Design the wall between the poles of a 16 A breaker; 30,000 a year. Places are (v, h) from the rail's axis and face; z from the wall's middle.

Room: v ±40.5, h 1.5 to 42.5, and a nose ±21 up to h 58.8, with a bulge of radius 5 round (0, 56.5). Rivets, 2.5: (27, 37), (-26.6, 43), (35, 3.5), (-24.5, 12). A 2 mm shaft at (8, 42.5) turns 21°. Its 2 mm tie pin, 12.4 off, needs a stop at 76° from v; a 2 mm peg, 8 off, sweeps 180° to 211°. A sleeved 2.6 mm conductor crosses at (-7.3, 30) and (-23, 26), welded before you go in.

Carry at z above 0: a relay, v -19.4 to -4.9, h 41.4 to 51.6, z from 2.55; a 4.2 mm spring at (-5.7, 35.6), z 5.7, pushing 4 to 6 N along v; a flag's pivot at (-10, 37.7); a 5.1-bore spring round (0, 56.5); a 0.5 mm leaf at v 19.5, z 11.5 to 13.5. Steady the magnet yoke's legs, v -24 and -4, z -2.9; the terminals' cages, v ±34.5, h 9 to 31, z ±2.9; and the arc runners at (12.5, 17.3), z ±3.9. The lever's 2 mm pin passes through at (0, 56.5), and a test lead at (23.3, 40), which needs a 2 mm hole. Stop the test button at h 52.8, and the flag after 13°.

This wall insulates and is also the chassis for half the mechanism, so it is one flat moulding in flame-retardant PA6-GF30. The plate is 1.2 mm thick, and everything it carries grows straight from its faces, so the mould opens along z.

The conductor is the awkward neighbour: it crosses twice and is already welded. A slanted notch takes in both crossings and runs out at the rear edge, so the wall slides over the wire. A separate piece must shut the notch afterwards.

The shaft has a 2.3 mm hole. The tie pin runs in a slot 2.8 mm wide, and a block at the slot's end stops the opening contacts. The peg has its own slot, 3 mm wide.

On the neutral side stand a cradle for the relay, a 4.5 mm cup for the opening spring, a 2.5 mm pivot for the flag, a 4.6 mm arbor for the coiled spring and a slotted post for the leaf. On the line side, two ribs keep the yoke's legs in place. On both sides, ribs guide the cages and a post steadies the runner. The cradle's front stops the test button, and two pegs stop the flag.

The model, in FreeCAD:

```python
"""Partition."""

import FreeCAD as App
import Part
from FreeCAD import Vector
from math import acos, atan2, cos, degrees, dist, radians, sin, tan

SIDES = (1, -1)
DRAFT = 0.5
PLAY = 0.05  # round a part in its moulded pocket
RIB_T = 1.2
MODULE = 17.8
POLE = MODULE / 2  # the line pole lies at -Z, the neutral pole at +Z
PARTITION_Z = 0.6
CASE_V = 42
CASE_WALL = 1.5
SHOULDER_H = 44
NOSE_V, NOSE_H, CAP_WALL = 22.5, 60, 1.2  # DIN 43880 nose
RIVET_D = 2.5
RIVETS = [(27, 37), (-26.6, 43), (35, 3.5), (-24.5, 12)]
SCREW_V = 34.5
CAP_BARB = 0.6
BUTTON_TRAVEL = 1.6
COLLAR_H = 55.4
CAGE_FLOOR_H = (7.8, 9)
YOKE_KEEPER_H = (32, 40)
CRADLE_V = -15.6
CRADLE_Z = 7.4
CAGE_W = 12
BAR_H = (17.3, 33)
LEVER_AXIS = (0, 56.5)
DRUM_D = 12.4
LEVER_SWING = 70
CRANK = 4.5
CRANK_OFF = 27
LINK_L = 9
CARRIER_AXIS, LINK_RADIUS, WIPE, TRIP_SWING = (8, 42.5), 7.6, 6.5, 10  # the play of the pivots takes 3 degrees of the wipe, and leaves 1.2 at the contact
PIN_D = 2
PAWL_AXIS = (7.3, 6.3)
TIE_PIN = (7, 10.2)
TRIP_PEG = (-8, 0)
PAWL_LIFT = 10
CARRIER_Z = (4.9, 7.1)
MAIN_SPRING_AT = (-5.7, 35.6, 5.7)
PEG_D = 1.6
CARRIER_STOP = (2.2, 3.4)
RESET_D, RESET_WIRE, RESET_PITCH, RESET_START, RESET_SWEEP, RESET_ARBOR = 6, 0.9, 0.95, 55, 6 * 360 + 225, 4.6
RESET_REST = 5
RESET_PEG_D = 2
CONDUCTOR_D = 1.8
COIL_H = 35
COIL_R = 5
COIL_PITCH = 1.95
COIL_TURNS = 7.5
YOKE_T = 1.2
YOKE_W = 12
YOKE_V = (-24, -4)
RUNNER_W = 10
RUNNER_RAMP = (3, 12.5, 17.3)
CORE_AT = (-15.15, 27.9, 8.5)
PRIMARY_Z = CORE_AT[2]
LEAD_V = -23
LEAD_SLOPE = 25
CROSSING_D = 3.6
RELAY_H, RELAY_Z, RELAY_V, RELAY_WALL = 47.7, 8.5, (-18.5, -5.7), 0.8  # v of the yoke's back and of its pole faces
RELAY_T = 1
RELAY_SHOE = (5.2, 10.2)
MAGNET = (3, 4)
BOBBIN_WALL = 0.6
WINDING_BUILD = 1.8
FLAG_AXIS, FLAG_PEG, FLAG_HUB, FLAG_SWING, FLAG_Z = (-10, 37.7), 2.5, 5, 13, (0.7, 2.3)
FLAG_W = 2.4
FLAG_STOP_R = 17
LEAF_T = 0.5
LEAF_Z = (11.5, 15.8)
LEAF_V = (-20.6, 19.5)
LEAF_POST_H = (46.5, 51.5)
LEAF_END_Z = (LEAF_Z[0], 13.5)
TEST_LEAD_AT = (23.3, 40)
TEST_LEAD_HOLE = 2
MAIN_SPRING = (4.2, 0.5, 11.7, 15.5, 11)  # 26 N mm hold the carrier on its stop; closed, it and the reset spring give 85
FRICTION_SPRING = (3.4, 0.3, 5, 7, 4)  # 1.2 N on the flag's hub


def polar(radius, angle, about=(0, 0)):
    return about[0] + radius * cos(radians(angle)), about[1] + radius * sin(radians(angle))


def bearing(start, end):
    return degrees(atan2(end[1] - start[1], end[0] - start[0]))


def turned(point, angle, to=(0, 0), about=(0, 0)):
    """A point turned about a centre, with that centre then carried to another place."""
    return polar(dist(point[:2], about), bearing(about, point) + angle, to)


def about(middle, width):
    return middle - width / 2, middle + width / 2


def wider(span, by):
    return span[0] - by, span[1] + by


def mid(span):
    return (span[0] + span[1]) / 2


def rect(x0, x1, y0, y1):
    return [(x0, y0), (x1, y0), (x1, y1), (x0, y1)]


def pad(points, start, end, draft=0):
    """Extrudes a square-cornered, counterclockwise outline from one level to another; with draft it narrows on the way."""
    foot = [Vector(x, y, start) for x, y in points]
    base = Part.makePolygon(foot + foot[:1])
    if not draft:
        return Part.Face(base).extrude(Vector(0, 0, end - start))
    inset = abs(end - start) * tan(radians(draft))
    head = []
    for k, point in enumerate(foot):
        along = (point - foot[k - 1]).normalize() + (foot[(k + 1) % len(foot)] - point).normalize()
        head.append(point + Vector(-along.y * inset, along.x * inset, end - start))
    return Part.makeLoft([base, Part.makePolygon(head + head[:1])], True, True)


def post(at, diameter, start, end, draft=0):
    """A round pad from one level to another; with draft it narrows on the way."""
    height = abs(end - start)
    foot, way = Vector(at[0], at[1], start), Vector(0, 0, 1 if end > start else -1)
    if not draft:
        return Part.makeCylinder(diameter / 2, height, foot, way)
    return Part.makeCone(diameter / 2, diameter / 2 - height * tan(radians(draft)), height, foot, way)


def opening(edges, at, angle):
    """An opening through the partition, its outline drawn at the origin and then turned and carried to its place."""
    solid = Part.Face(Part.Wire(edges)).extrude(Vector(0, 0, 2 * PARTITION_Z))
    solid.Placement = App.Placement(Vector(at[0], at[1], -PARTITION_Z), App.Rotation(Vector(0, 0, 1), angle))
    return solid


def slot(start, end, width):
    length, r = dist(start, end), width / 2
    edges = [
        Part.makeLine(Vector(0, -r, 0), Vector(length, -r, 0)),
        Part.Arc(Vector(length, -r, 0), Vector(length + r, 0, 0), Vector(length, r, 0)).toShape(),
        Part.makeLine(Vector(length, r, 0), Vector(0, r, 0)),
        Part.Arc(Vector(0, r, 0), Vector(-r, 0, 0), Vector(0, -r, 0)).toShape(),
    ]
    return opening(edges, start, bearing(start, end))


def link_end(crank_pin, pivot=CARRIER_AXIS, radius=LINK_RADIUS, side=-1):
    """Where the link's end stands on a circle round a pivot: the carrier's axis, while the pawl is latched."""
    span = dist(pivot, crank_pin)
    opening_angle = degrees(acos((span**2 + radius**2 - LINK_L**2) / (2 * span * radius)))
    return polar(radius, bearing(pivot, crank_pin) + side * opening_angle, pivot)


CRANK_PIN = polar(CRANK, CRANK_OFF, LEVER_AXIS)
LINK_END_ON = bearing(CARRIER_AXIS, link_end(polar(CRANK, CRANK_OFF - LEVER_SWING, LEVER_AXIS)))
PAWL_EYE = polar(LINK_RADIUS, LINK_END_ON)
LIFTED_EYE = turned(PAWL_EYE, -PAWL_LIFT, PAWL_AXIS, PAWL_AXIS)
LINK_END = link_end(CRANK_PIN, radius=dist((0, 0), LIFTED_EYE))
CARRIER_SWING = bearing(CARRIER_AXIS, LINK_END) - bearing((0, 0), LIFTED_EYE)
COIL_START = YOKE_V[0] + YOKE_T + CONDUCTOR_D / 2
COIL_TAIL = (COIL_START + COIL_TURNS * COIL_PITCH, COIL_H - COIL_R)
LEAD_CROSSING = (LEAD_V, COIL_TAIL[1] - PRIMARY_Z * tan(radians(LEAD_SLOPE)))
POLE_PLATE_H, RELAY_YOKE_H = about(RELAY_H, MAGNET[1] + RELAY_T)
BOBBIN_RIM = PLAY + BOBBIN_WALL + WINDING_BUILD
RELAY_ROOM = [wider(span, PLAY) for span in (RELAY_V, (POLE_PLATE_H - RELAY_T / 2 - BOBBIN_RIM, RELAY_YOKE_H + RELAY_T / 2), about(RELAY_Z, RELAY_SHOE[1]))]
RELAY_BOX = [wider(span, RELAY_WALL) for span in RELAY_ROOM]
RESET_Z = (RELAY_Z - RESET_PITCH * RESET_SWEEP / 360, RELAY_Z)


def on_carrier(point):
    return turned(point, CARRIER_SWING, CARRIER_AXIS)


def cage_guides():
    return [rect(*about(end * SCREW_V, RIB_T), CAGE_FLOOR_H[1] + 0.2, BAR_H[1] - 0.4) for end in SIDES]


def crossing_notch():
    """The slanted notch by which the partition passes over the line primary, with the round holes where that crosses."""
    length, r = dist(LEAD_CROSSING, COIL_TAIL), CROSSING_D / 2
    edges = [
        Part.makeLine(Vector(-r, -COIL_H, 0), Vector(length + r, -COIL_H, 0)),
        Part.makeLine(Vector(length + r, -COIL_H, 0), Vector(length + r, 0, 0)),
        Part.Arc(Vector(length + r, 0, 0), Vector(length, r, 0), Vector(length - r, 0, 0)).toShape(),
        Part.makeLine(Vector(length - r, 0, 0), Vector(r, 0, 0)),
        Part.Arc(Vector(r, 0, 0), Vector(0, r, 0), Vector(-r, 0, 0)).toShape(),
        Part.makeLine(Vector(-r, 0, 0), Vector(-r, -COIL_H, 0)),
    ]
    return opening(edges, LEAD_CROSSING, bearing(LEAD_CROSSING, COIL_TAIL))


v, h, neck = CASE_V - CASE_WALL - 0.1, SHOULDER_H - CASE_WALL - 0.1, NOSE_V - CAP_WALL - CAP_BARB
back, seat, (seat_v, seat_h, seat_z) = RELAY_BOX[0][0], wider(RELAY_BOX[1], PLAY / 2), MAIN_SPRING_AT
button_stop, cup = COLLAR_H - 1 - BUTTON_TRAVEL, about(seat_h, MAIN_SPRING[0] + 0.3)

piece = pad(rect(-v, v, CASE_WALL + 0.1, h), -PARTITION_Z, PARTITION_Z)
piece = piece.fuse(pad(rect(-neck, neck, h - 1, NOSE_H - CAP_WALL - 0.1), -PARTITION_Z, PARTITION_Z))
piece = piece.fuse(post(LEVER_AXIS, DRUM_D - 2 * CAP_WALL - 0.3, -PARTITION_Z, PARTITION_Z)).removeSplitter()
for side in SIDES:
    for guide in cage_guides():
        piece = piece.fuse(pad(guide, side * PARTITION_Z, side * (POLE - CAGE_W / 2 - PLAY)))
    piece = piece.fuse(post(RUNNER_RAMP[1:], 2 * RIB_T, side * PARTITION_Z, side * (POLE - RUNNER_W / 2 - PLAY), DRAFT))

# A rib over each leg of the yoke keeps it in its bed
for leg in wider(YOKE_V, -YOKE_T / 2):
    piece = piece.fuse(pad(rect(*about(leg, RIB_T), *YOKE_KEEPER_H), -PARTITION_Z, YOKE_W / 2 + PLAY - POLE, DRAFT))

# Cradle of the relay; its front stops the test button
cradle = [(back - 1, seat[0] - RIB_T), (CRADLE_V, seat[0] - RIB_T), (CRADLE_V, seat[0]), (back, seat[0]), (back, seat[1]), (CRADLE_V, seat[1]),
          (CRADLE_V, button_stop), (back - 1, button_stop)]
piece = piece.fuse(pad(cradle, PARTITION_Z, CRADLE_Z, DRAFT))
piece = piece.fuse(pad(rect(back - 0.5, back + 1, *wider(seat, 0.5)), PARTITION_Z, RELAY_BOX[2][0]))

# Cup of the opening spring
piece = piece.fuse(pad(rect(seat_v - RIB_T, seat_v + 2.5, *wider(cup, 1)), PARTITION_Z, seat_z + MAIN_SPRING[0] / 2, DRAFT))
piece = piece.cut(pad(rect(seat_v - 0.04, seat_v + 3, *cup), seat_z + MAIN_SPRING[0] / 2, seat_z - MAIN_SPRING[0] / 2 - 0.1, DRAFT))

# Slotted post of the test leaf
piece = piece.fuse(pad(rect(*about(LEAF_V[1], 2 * RIB_T), *LEAF_POST_H), PARTITION_Z, LEAF_END_Z[1] + 1, DRAFT))
piece = piece.cut(pad(rect(*about(LEAF_V[1], LEAF_T + 2 * PLAY), *LEAF_POST_H), *LEAF_Z))

# Pivot and stops of the flag
piece = piece.fuse(post(FLAG_AXIS, FLAG_HUB, PARTITION_Z, FLAG_Z[0]))
piece = piece.fuse(post(FLAG_AXIS, FLAG_PEG, FLAG_Z[0], FLAG_Z[1] + FRICTION_SPRING[2] - 1, DRAFT))
for side, angle in zip(SIDES, (0, FLAG_SWING)):
    stop = turned((side * ((FLAG_W + PEG_D) / 2 + PLAY), FLAG_STOP_R), angle, FLAG_AXIS)
    piece = piece.fuse(post(stop, PEG_D, PARTITION_Z, FLAG_Z[1] + 0.1))

# Arbor of the reset spring, round the lever's pin, and the peg for its fixed leg
piece = piece.fuse(post(LEVER_AXIS, RESET_ARBOR, PARTITION_Z, RELAY_Z, DRAFT))
piece = piece.cut(post(LEVER_AXIS, PIN_D + 0.25, RELAY_Z, -PARTITION_Z, DRAFT))
reset_peg = turned(((RESET_D + RESET_WIRE + RESET_PEG_D) / 2, -RESET_REST), RESET_START, LEVER_AXIS)
piece = piece.fuse(post(reset_peg, RESET_PEG_D, PARTITION_Z, RESET_Z[0] + 1.5))

holes = [(at, RIVET_D + 0.1) for at in RIVETS] + [(CARRIER_AXIS, PIN_D + 0.3), (TEST_LEAD_AT, TEST_LEAD_HOLE)]
for at, diameter in holes:
    piece = piece.cut(post(at, diameter, -PARTITION_Z, PARTITION_Z))
piece = piece.cut(slot(turned(TIE_PIN, -WIPE / 2, CARRIER_AXIS), on_carrier(TIE_PIN), PIN_D + 0.8))
piece = piece.cut(slot(turned(TRIP_PEG, 0, CARRIER_AXIS), turned(TRIP_PEG, CARRIER_SWING + TRIP_SWING, CARRIER_AXIS), 3))
piece = piece.cut(crossing_notch())

# A block at the end of the tie pin's slot stops the opening carriers
block = Part.makeBox(CARRIER_STOP[1], CARRIER_STOP[0], mid((PARTITION_Z, CARRIER_Z[0])) + PARTITION_Z,
                     Vector(-CARRIER_STOP[1] / 2, PIN_D / 2, -PARTITION_Z))
block = block.makeFillet(0.4, [e for e in block.Edges if e.BoundBox.ZLength > 1])
block_at = on_carrier(TIE_PIN)
block.Placement = App.Placement(Vector(block_at[0], block_at[1], 0), App.Rotation(Vector(0, 0, 1), bearing(CARRIER_AXIS, block_at)))
piece = piece.fuse(block)

result = piece.removeSplitter()
Part.show(result)
```
